On a camera drone, a cinema camera sits in a cradle that tilts about a rear pivot. This upright plate, at the deck's front left edge, guides and clamps the cradle's front.

Datum: the pivot's axis; distances are forward and up.
- Cradle: an M4 screw with a 9 mm washer clamps the plate against a flat block. The screw moves on a 101 mm radius, from level with the pivot to at least 35° above it, with a stop at each end.
- Deck: 3 mm thick, its middle 8.5 mm below the pivot. Its edge stands 1 mm outside the block's face. One M3 screw enters it 89.5 mm forward.
- The frame's top, 18 mm below the pivot, must stay clear as the deck moves on its soft mounts.
- Load: 36 N along the arc in a pull-up, 10 N sideways.
- 150 a year.

The screw's path is an arc, so the slot is one too: 4.2 mm wide, 101 mm in radius, from 0 to 39°. Its ends are the stops. The M4 clamps metal to metal with about 1.9 kN, and friction holds some 280 N against the 36 N asked.

One M3 screw alone would let the plate swing on the deck. A groove 1 mm deep and 3.2 mm high in the inner face takes the deck's edge and stops that. It also brings the plate flush with the block.

The plate is 4 mm of 6061-T6, so 3 mm remains behind the groove. There, 10 N at 72 mm over a modulus of 45 mm³ gives 16 MPa. The foot ends 5 mm above the frame to leave the mounts their travel. From there the outline leans back along the slot, and two round holes lighten it. It is routed from sheet, with the groove cut from the inner face.

CAD program (CadQuery, mm):

```python
"""Front left side plate."""

import math

import cadquery as cq

M3_HOLE = 3.2
M4_HOLE = 4.2
PLAY = 0.1
PLATE, BAY = 3, 20
LANDING_PAD_H = 12
Z_BELLY = LANDING_PAD_H
Z_FLOOR = Z_BELLY + PLATE
Z_ROOF = Z_FLOOR + BAY
Z_TOP = Z_ROOF + PLATE
THICK_GROMMET = 8
Z_DECK = Z_TOP + THICK_GROMMET
Z_DECK_MID = Z_DECK + PLATE / 2
TILT_MOST = 39
PIVOT_Y, PIVOT_Z, TILT_RADIUS = 10, Z_DECK + 10, 101
FIN, FIN_FOOT, FIN_GROOVE = 4, Z_DECK - 3, 1
FIN_SCREW_Y = (-79.5, PIVOT_Y)


def rounded(corners, thickness):
    """A flat plate through corners (x, y, radius)."""
    body = cq.Workplane("XY").polyline([c[:2] for c in corners]).close().extrude(thickness)
    for x, y, radius in corners:
        corner = cq.selectors.NearestToPointSelector((x, y, thickness / 2))
        body = body.edges("|Z").edges(corner).fillet(radius)
    return body


def arc_slot(radius, start, sweep, width, thickness):
    """A slot along an arc about the origin."""

    def polar(r, angle):
        a = math.radians(angle)
        return (r * math.cos(a), r * math.sin(a))

    inner, outer = radius - width / 2, radius + width / 2
    middle, end = start + sweep / 2, start + sweep
    return (
        cq.Workplane("XY")
        .moveTo(*polar(outer, start))
        .threePointArc(polar(outer, middle), polar(outer, end))
        .tangentArcPoint(polar(inner, end), relative=False)
        .threePointArc(polar(inner, middle), polar(inner, start))
        .tangentArcPoint(polar(outer, start), relative=False)
        .close()
        .extrude(thickness)
    )


def front_fin():
    """x runs aft and y up from the tilt pivot."""
    foot = FIN_FOOT - PIVOT_Z
    fin = rounded(
        [(-106, foot, 2), (-72, foot, 2), (-81.5, 20, 60), (-80, 46, 40), (-69.5, 65.5, 5.5), (-79.5, 73, 5.5), (-108, 36.5, 90)],
        FIN,
    )
    fin = fin.cut(arc_slot(TILT_RADIUS, 180, -TILT_MOST, M4_HOLE, FIN))
    for x, y, d in ((-87.5, 5.5, 9), (-88, 20, 5)):
        fin = fin.cut(cq.Workplane("XY").center(x, y).circle(d / 2).extrude(FIN))
    return fin


screw_y = FIN_SCREW_Y[0]
screw = (screw_y - PIVOT_Y, Z_DECK_MID - PIVOT_Z)

groove = (
    cq.Workplane("XY", origin=(*screw, FIN - FIN_GROOVE))
    .rect(50, PLATE + 2 * PLAY)
    .extrude(FIN_GROOVE)
)
screw_hole = cq.Workplane("XY", origin=(*screw, 0)).circle(M3_HOLE / 2).extrude(FIN)

plate = front_fin().cut(groove).cut(screw_hole).mirror("YZ")

result = plate
```
